- Two push keys on a soldering fume extractor must stay put when its lid lifts. Design their housing, which also keeps flux smoke off the key board. 8,000 a year.
- Positions in mm: x forward from the extractor's rear, y from mid-plane, z above bench. Mating parts centre on y−47.
- Keys: x214.7 and x229.7; necks Ø11.5 and Ø10.3, flanges 16 wide with tops at z99.5. They mustn't turn.
- Board: 43 × 27, top face z93, Ø2.4 holes at x204.5 and x239.9.
- Cover: closes from below at z87, 49 × 34 about x222.5. A 3.8 mm lead leaves at x222.2, towards −y.
- Cowl bosses: rear-facing ends x247, z92, 23 either side. Deck boss: top z87, x181.5. All are Ø6.2 with Ø2.2 pilot holes; cowl and deck may be 1 mm out.
- Room: under z104, z103 ahead of x236, or z92 at x188–190; behind x190, y−59 to −21.
- A hard press is 30 N. No static charge.

An open-bottomed box with 2 mm walls holds the keys and, with its cover, encloses the board. It is injection moulded in static-dissipative ABS.

- The roof lies 0.5 mm above the key flanges and keeps the keys captive. Its holes leave about 0.25 mm round the necks, which may admit some smoke; ribs 0.3 mm beside the flanges stop them turning.
- Two 7 mm posts hang from the roof to the board's face and take its screws.
- Two slotted ears on the cowl's bosses set the box lengthwise; a foot on the deck's boss sets its height. Its 5.2 mm hole gives a 2.9 mm screw about 1 mm each way, under a washer. The roof, at z102, has only 1 mm below the cowl, so a deck that is 1 mm high uses it all.
- The ear slots and the lead's notch open downwards, so the two-plate mould needs no slides.
- With 30 N on the rear key, the 18 x 3 mm foot takes 30 x 32/65.5 = 15 N, or 15 x 16.5/27 = 9 MPa at the box. The box's 2 mm wall takes the same moment over 18 mm: 15 x 16.5/12 = 21 MPa, about half of ABS's yield strength.

CAD program (CadQuery, mm):

```python
"""Console."""

from math import radians, tan
import cadquery as cq

HEIGHT = 111
TOP = 107
WALL = 3
GAP = 0.3
DRAFT = 1
CLEAR = 3.2
SMALL_PILOT = 1.8
SMALL_BOSS_D = 4.8
KEY_X, SPEED_DOME, LIGHT_DOME = (214.7, 229.7), (9.2, HEIGHT - TOP), (8, 2.6)  # domes: across and high, over the lid
KEY_Y = -47
KEY_CONE = 20
FLANGE_W = 16
CONSOLE_X, CONSOLE_Z, CONSOLE_W, CONSOLE_T = (198, 247), (87, 102), 34, 2
CONSOLE_FOOT, CONSOLE_EARS = (181.5, KEY_Y), [(KEY_Y + y, 92) for y in (-23, 23)]
CONSOLE_FLOAT = 1
KEY_LEAD_D = 3.8
KEY_HOLES = [(-17.7, 0), (17.7, 0)]
KEY_AT = cq.Vector(sum(KEY_X) / 2, KEY_Y, 93)
KEY_LEAD = cq.Vector(KEY_AT.x, KEY_Y - (CONSOLE_W - CONSOLE_T) / 2, CONSOLE_Z[0] + KEY_LEAD_D / 2)


def pad(origin, w, h, r, depth, draft=DRAFT):
    """A rounded block that is w x h at the origin's level and narrows away from it."""
    less = abs(depth) * tan(radians(draft))
    sections = []
    for at, d in ((0, 0), (depth, less)):
        section = cq.Sketch().rect(w - 2 * d, h - 2 * d)
        if r:
            section = section.vertices().fillet(r - d).reset()
        sections.append(section.moved(cq.Location(cq.Vector(0, 0, at))))
    return cq.Workplane("XY", origin=origin).placeSketch(*sections).loft(ruled=True)


def pegs(places, d, tip, root, draft=DRAFT / 2):
    """Drafted bosses or cored holes, d across at the tip."""
    long = abs(tip - root)
    return (
        cq.Workplane("XY", origin=(0, 0, root))
        .pushPoints(places)
        .circle(d / 2 + long * tan(radians(draft)))
        .extrude(tip - root, taper=draft)
    )


def key_shank(dome):
    return dome[0] + 2 * WALL * tan(radians(KEY_CONE))


def console_box(inset):
    (x0, x1), (z0, z1) = CONSOLE_X, CONSOLE_Z
    box = pad(((x0 + x1) / 2, KEY_Y, z0), x1 - x0 - 2 * inset, CONSOLE_W - 2 * inset, 3 - inset, z1 - z0 - inset, 0.6)
    return box.faces(">Z").edges().fillet(2.7 - inset)


def console_slots():
    """Screw slots in the ears, open below: the cowl places the console lengthwise, and the deck sets its height."""
    r = CLEAR / 2
    slots = cq.Workplane("YZ", origin=(CONSOLE_X[1] - CONSOLE_T / 2, 0, 0))
    for y, ear_z in CONSOLE_EARS:
        z = ear_z + CONSOLE_FLOAT
        slots = (
            slots.moveTo(y - r, z)
            .lineTo(y - r - 0.1, z - 7)
            .lineTo(y + r + 0.1, z - 7)
            .lineTo(y + r, z)
            .threePointArc((y, z + r), (y - r, z))
            .close()
        )
    return slots.extrude(CONSOLE_T, both=True)


def key_lead_notch():
    return pad((KEY_LEAD.x, KEY_LEAD.y, CONSOLE_Z[0]), KEY_LEAD_D + 0.2, 2 * CONSOLE_T, 0, KEY_LEAD_D, 3)


(x0, x1), (z0, z1) = CONSOLE_X, CONSOLE_Z
posts = [(KEY_AT.x + x, KEY_AT.y + y) for x, y in KEY_HOLES]
console = (
    console_box(0)
    .union(pad((x1 - CONSOLE_T / 2, KEY_Y, z0), CONSOLE_T + 0.1, CONSOLE_W + 21, 0, 11, 0.6))
    .union(pad(((x0 + CONSOLE_FOOT[0]) / 2, KEY_Y, z0), x0 - CONSOLE_FOOT[0] + 10, 18, 3, WALL))
    .cut(console_box(CONSOLE_T))
    .cut(key_lead_notch())
    .union(pegs(posts, SMALL_BOSS_D, KEY_AT.z, z1 - CONSOLE_T))
    .cut(pegs(posts, SMALL_PILOT - 0.1, z1 - CONSOLE_T, KEY_AT.z))
    .cut(pegs([CONSOLE_FOOT], CLEAR + 2 * CONSOLE_FLOAT, z0, z0 + WALL + 1))
)
for way in (-1, 1):  # ribs that keep the keys from turning
    console = console.union(
        pad((KEY_AT.x, KEY_Y + way * (FLANGE_W / 2 + GAP + 0.6), z1 - CONSOLE_T), 28, 1.2, 0, -2.8)
    )
for x, dome in zip(KEY_X, (SPEED_DOME, LIGHT_DOME)):
    console = console.cut(pegs([(x, KEY_Y)], key_shank(dome) + 2 * GAP, z1 - CONSOLE_T, z1))
console = console.cut(console_slots())

result = console
```
